This is the work surface and datum of a cable-coiling machine, 120 a year. Coordinates are x right, y back, from the cabinet's front centre. M5 screws hold it flush to the frame at (±370,70), (-320,355), (-60,355), (-300,820) and (0,820). It slides in from the front between posts 700 mm apart that start at y 300. A 92 mm spindle cartridge passes through at (-25,200), with six M6 on radius 58 and a skirt's four M4 on radius 169. Pillars take M6 screws from below at (-160,520), (-160,675), (-75,675) and (-85,511); a reel stand hangs by M6 at x -115 and -140, y 550 and 680. Tapped fixings: M6 (-277,390), (-197,390); M5 (312,101), (312,245), (-265,28), (160,28); M4 (20,436), (20,532). Buttons for 22.3 mm holes sit at (±240,-70) and (±322,-70). Leads need 30 mm at (-200,600) and (-152,414), and 18 mm at (178,-55); tie rises at (-25,536). A conveyor fills x over 60, y over 380. Someone may lean 300 N on the front edge.

The mechanisms it carries are located from this plate, so it is one piece of 6 mm mild steel, laser cut, with its threads and countersinks made in a jig, then powder coated. Six millimetres gives an M6 screw six full threads and sinks an M5 head with metal to spare.

The front edge stands 110 mm ahead of the frame to carry the buttons. With 300 N at that edge taken by only 200 mm of width, the stress is 33,000 / 1,200 = 28 MPa, so the ledge needs no ribs.

From y 296 back the plate narrows to 692 mm. That leaves 4 mm at each post, and the whole table slides in from the front. The rear right quarter, beyond x 40 and y 350, is left out for the conveyor. The spindle hole is 92.6 mm, a loose fit on the cartridge, whose flange screws hold it.

CAD program (OpenSCAD, mm):

```openscad
// Table.

$fn = 96;
eps = 0.01;

function grid(us, vs) = [for (u = us, v = vs) [u, v]];
function both(half, middle = 0) = [middle - half, middle + half];
function circle_of(radius, count) =
    [for (k = [0 : count - 1]) radius * [cos(360 * k / count), sin(360 * k / count)]];
function moved(points, by) = [for (p = points) p + by];

CLEAR = [[3, 3.4], [4, 4.5], [5, 5.5], [6, 6.6], [8, 9]];  // ISO 273, medium
WIDTH = 780;
DEPTH = 850;
TUBE = 40;
SIDE = WIDTH / 2;
INSIDE = SIDE - TUBE;
POST_X = SIDE - TUBE / 2;
BACK = DEPTH - TUBE;
TABLE_T = 6;
UPRIGHT_Y = 300;
CROSS_Y = 355;
LEDGE = 110;
TABLE_END_X = 40;
TABLE_END_Y = 350;
TABLE_BACK = 830;
TABLE_SCREWS = concat(grid([-POST_X, POST_X], [70]), [[-320, CROSS_Y], [-60, CROSS_Y]]);
TABLE_REAR_SCREWS = grid([-300, 0], [BACK + 10]);
BUTTON_Y = -70;
STOP_X = 322;
START_X = 240;
BUTTON_HOLE = 22.3;
SHIELD_SCREWS = grid([312], [101, 245]);
CURTAIN_BRACKET_X = [-265, 160];
CURTAIN_SCREW_OUT = 28;
LEDGE_HOLE = [178, -55];
LEDGE_HOLE_D = 18;
TABLE_WIRE_HOLE_D = 30;
LINE_X = -25;
WIND_Y = 200;
TIE_Y = 500;
SKIRT_SCREWS = circle_of(169, 4);
HOUSING_D = 92;
HOUSING_SCREWS = circle_of(58, 6);
TAIL_AT = [-237, 324];
TAIL_BASE_SCREWS = grid(both(40), [66]);
PILLARS = [[-135, 20], [-135, 175], [-50, 175], [-60, 11]];
TIE_LINE_Y = 36;
FRONT_CHUTE_SCREWS = grid([20], [436, 532]);
REEL_STAND_SCREWS = grid([-90, -115], [50, 180]);

LOWER_BRACKET_SCREWS = grid(CURTAIN_BRACKET_X, [CURTAIN_SCREW_OUT]);
STOPS = grid(both(STOP_X), [BUTTON_Y]);
STARTS = grid(both(START_X), [BUTTON_Y]);
TABLE_WIRE_HOLES = [[LINE_X - 175, TIE_Y + 100], TAIL_AT + [85, 90]];

function xy(corner) = [corner[0], corner[1]];
function toward(from, to) = (to - from) / norm(to - from);

// The arc that rounds a square corner p, between its neighbours a and b.
function arc(a, p, b, r) =
    let (u = toward(p, a), v = toward(p, b), steps = $fn / 4)
    [for (i = [0 : steps])
        let (t = 90 * i / steps)
        p + r * (u * (1 - sin(t)) + v * (1 - cos(t)))];

// An outline of square corners; a corner's third number is its radius.
module outline(corners) {
    n = len(corners);
    polygon([
        for (i = [0 : n - 1])
            let (c = corners[i])
            each len(c) > 2
                ? arc(xy(corners[(i + n - 1) % n]), xy(c), xy(corners[(i + 1) % n]), c[2])
                : [c]
    ]);
}

module holes(d, points) {
    for (p = points)
        translate([p[0], p[1], -TABLE_T - eps])
            cylinder(d = d, h = TABLE_T + 2 * eps);
}

module countersunk(d, points, depth) {
    head = 2.24 * d;
    clear = lookup(d, CLEAR);
    for (p = points)
        translate(p)
            rotate_extrude()
                polygon([
                    [0, eps], [head / 2, eps], [head / 2, 0],
                    [clear / 2, (clear - head) / 2],
                    [clear / 2, -depth - eps], [0, -depth - eps]
                ]);
}

// Its face is z = 0.
module table() {
    difference() {
        translate([0, 0, -TABLE_T])
            linear_extrude(TABLE_T)
                outline([
                    [-SIDE, -LEDGE, 3],
                    [SIDE, -LEDGE, 3],
                    [SIDE, UPRIGHT_Y - 4],
                    [INSIDE - 4, UPRIGHT_Y - 4, 3],
                    [INSIDE - 4, TABLE_END_Y, 3],
                    [TABLE_END_X, TABLE_END_Y, 10],
                    [TABLE_END_X, TABLE_BACK, 3],
                    [4 - INSIDE, TABLE_BACK, 3],
                    [4 - INSIDE, UPRIGHT_Y - 4, 3],
                    [-SIDE, UPRIGHT_Y - 4]
                ]);
        holes(HOUSING_D + 0.6, [[LINE_X, WIND_Y]], $fn = 192);
        holes(BUTTON_HOLE, concat(STOPS, STARTS));
        holes(LEDGE_HOLE_D, [LEDGE_HOLE, [LINE_X, TIE_Y + TIE_LINE_Y]]);
        holes(TABLE_WIRE_HOLE_D, TABLE_WIRE_HOLES);
        holes(4, concat(moved(SKIRT_SCREWS, [LINE_X, WIND_Y]), FRONT_CHUTE_SCREWS));
        holes(5, concat(SHIELD_SCREWS, LOWER_BRACKET_SCREWS));
        holes(6, concat(moved(HOUSING_SCREWS, [LINE_X, WIND_Y]), moved(TAIL_BASE_SCREWS, TAIL_AT)));
        holes(lookup(6, CLEAR), moved(concat(REEL_STAND_SCREWS, PILLARS), [LINE_X, TIE_Y]));
        countersunk(5, concat(TABLE_SCREWS, TABLE_REAR_SCREWS), TABLE_T);
    }
}

table();
```
